A self-driving cleaning machine shows its state with a light at each front corner. This part closes the window on the right and spreads the light of an LED strip.

- The cover is 3.5 mm thick. Its front is flat up to 270 mm from the centre line, then turns back by 58° round a 55 mm radius. The window runs round this corner.
- Seen from the front, the window is 34 mm high and reaches from 130 to 338 mm from the centre line. Its inner end slants: the lower edge starts at 160 mm.
- The self-adhesive LED strip, 3 mm thick and 12 mm high, sticks to the part's back.
- An ultrasonic sensor, 16 mm in diameter, sits beyond the outer end, its middle 22.6 mm from it along the cover's face. Its body runs 22 mm inward from there, square to the cover.
- Splashes from outside must not get in.
- 300 a year; the left side is a different hand.

The window bends round a corner, so a flat strip of clear sheet doesn't fit. A moulded lens would need a tool for each hand, and 300 a year don't pay for that. I print it in tinted clear resin.

It has two steps. The front one fills the window with 0.3 mm of play all round and stands 0.5 mm proud, so no dirty ledge remains. Behind it is a flange, 2.5 mm thick and, seen from the front, 2.5 mm wider than the window on every side. The flange lies against the inside of the cover and is glued there. That seals out splashes and gives the glue a face to hold on.

Both steps follow the cover's own curve, so the joint is even round the corner. The smooth back lets the LED strip bend with it. The flange's outer end is too close to the ultrasonic sensor. It is cut straight back, not square to the turned cover, so along the cover its rear edge lies 2.5 / cos 58° + 6 × tan 58° = 14.3 mm beyond the window, and the sensor begins at 22.6 - 8 = 14.6 mm. A print of this length can be off by more than those 0.3 mm. Before it is made, that end must be cut square to the cover, from the outer edge of the glue face back. This leaves 4.3 mm to the sensor and keeps the whole glue face.

CAD program (build123d, mm):

```python
"""Right lens, for the machine's own right side.

In the finished part, x = 0 is the centre line and the lens lies at -x; y is the height over the floor, and z points forward out of the front face.
"""

import math
from functools import cache
from build123d import *

SKIN = 3.5  # wall of the formed covers
FRONT = -8  # y of the upright front face
SIDE = 405  # x of the upright side face
CHEEK_ANGLE = 58  # of the corner facets to the front, in plan
CREASE = 660
ROOF = 1197
NOSE_HALF = 300
ROOF_HALF = 68
NOSE_LEAN, FLANK_LEAN = 14.7, 8
LIGHT = ((130, 591), (160, 557), (338, 557), (338, 591))
DOWN = (0, 0, -1)
LEFT = (1, 0, 0)
FORE = (0, -1, 0)
AFT = (0, 1, 0)


def sin(angle):
    return math.sin(math.radians(angle))


def cos(angle):
    return math.cos(math.radians(angle))


def tan(angle):
    return math.tan(math.radians(angle))


def flipped(vector):
    return Vector(-vector.X, vector.Y, vector.Z)


def across(plane):
    """The same plane on the robot's other side."""
    return Plane(flipped(plane.origin), -flipped(plane.x_dir), flipped(plane.z_dir))


def pairs(*planes):
    return [*planes, *map(across, planes)]


def on(plane, x=None, y=None, z=None):
    """The point of a plane that has the two given coordinates."""
    way = Vector(*(v is None for v in (x, y, z)))
    start = Vector(x or 0, y or 0, z or 0)
    return start + way * ((plane.origin - start).dot(plane.z_dir) / way.dot(plane.z_dir))


def outline(points, radius=0):
    """A flat face through (x, y) or (x, y, radius) corners."""
    corners, runs = [Vector(p[0], p[1]) for p in points], []
    for k, corner in enumerate(corners):
        r = points[k][2] if len(points[k]) > 2 else radius
        a, b = ((corners[n % len(corners)] - corner).normalized() for n in (k - 1, k + 1))
        half = a.get_angle(b) / 2
        runs.append([corner + a * (r / tan(half)), corner + (a + b).normalized() * (r / sin(half) - r), corner + b * (r / tan(half))] if r else [corner])
    edges = []
    for run, following in zip(runs, runs[1:] + runs[:1]):
        edges += [Edge.make_three_point_arc(*run)] if len(run) > 1 else []
        edges += [Edge.make_line(run[-1], following[0])] if (run[-1] - following[0]).length > 1e-6 else []
    face = Face(Wire(edges))
    return face if face.normal_at().Z > 0 else outline(points[::-1], radius)


def faceted(planes, wall=0, radius=0):
    """The solid that lies by wall behind all these planes, its edges rounded."""
    solid = Solid.make_box(4000, 4000, 4000, Plane((-2000, -2000, -2000)))
    for plane in planes:
        solid = solid.split(plane.offset(-wall), Keep.BOTTOM)
    return solid.fillet(radius - wall, solid.edges()) if radius else solid


def cheek(low, high):
    """A corner facet from two points of its front edge."""
    return Plane(low, z_dir=Vector(cos(CHEEK_ANGLE), sin(CHEEK_ANGLE)).cross(high - low))


FACE = Plane((0, FRONT, 0), LEFT, FORE)
SLOPE = Plane((0, FRONT, CREASE), LEFT, (0, -cos(NOSE_LEAN), sin(NOSE_LEAN)))
CORNER = cheek(on(FACE, x=NOSE_HALF, z=0), on(FACE, x=NOSE_HALF, z=CREASE))
CHEEK = cheek(on(SLOPE, x=NOSE_HALF, z=CREASE), on(SLOPE, x=ROOF_HALF, z=ROOF))
WALL = Plane((SIDE, 0, 0), AFT, LEFT)
FLANK = Plane((SIDE, 0, CREASE), AFT, (cos(FLANK_LEAN), 0, sin(FLANK_LEAN)))
ENDS = [Plane((0, 1000, 0), z_dir=AFT), Plane((0, 0, 200), z_dir=DOWN)]
NOSE_FRAME = FACE


def ridge(solid, a, b):
    """The edges in which two facets meet, on both sides."""
    lies = lambda edge, plane: all(abs((Vector(abs(v.X), v.Y, v.Z) - plane.origin).dot(plane.z_dir)) < 12 for v in edge.vertices())
    return [e for e in solid.edges() if lies(e, a) and lies(e, b) and abs(e.tangent_at().Z) > 0.5]


@cache
def hull(wall, top=ROOF + 60):
    """The front body: an upright base under the leaning tower."""
    base = faceted([FACE, *pairs(CORNER, WALL), *ENDS], wall)
    base = base.fillet(55 - wall, ridge(base, FACE, CORNER))
    base = base.fillet(30 - wall, ridge(base, CORNER, WALL))
    tower = faceted([SLOPE, *pairs(CHEEK, FLANK), ENDS[0].offset(10), Plane((0, 0, CREASE - 100), z_dir=DOWN), Plane.XY.offset(top)], wall)
    tower = tower.fillet(25 - wall, ridge(tower, SLOPE, CHEEK))
    tower = tower.fillet(45 - wall, ridge(tower, CHEEK, FLANK))
    return (base - (faceted([Plane((0, 0, CREASE - 90), z_dir=DOWN)]) - tower)).solid()


def light_window(side, play=0):
    face = outline([(side * x, z, r) for (x, z), r in zip(LIGHT, (6.5, 6.5, 12, 12))])
    return Face(face.outer_wire().offset_2d(-play)) if play else face


def skin_patch(outer, inner, face):
    """What lies between two depths under the front body's skin, behind an outline seen from the front."""
    return NOSE_FRAME.to_local_coords((hull(outer) & Solid.extrude(NOSE_FRAME.offset(5) * face, (0, 120, 0))) - hull(inner))


@cache
def make_left_lens():
    with BuildPart() as lens:
        add(skin_patch(SKIN, SKIN + 2.5, light_window(1, -2.5)))
        add(skin_patch(-0.5, SKIN + 1, light_window(1, 0.3)))
    return lens.part


part = make_left_lens()

with BuildPart() as twin:
    add(part.mirror(Plane.YZ))

result = twin.part
```
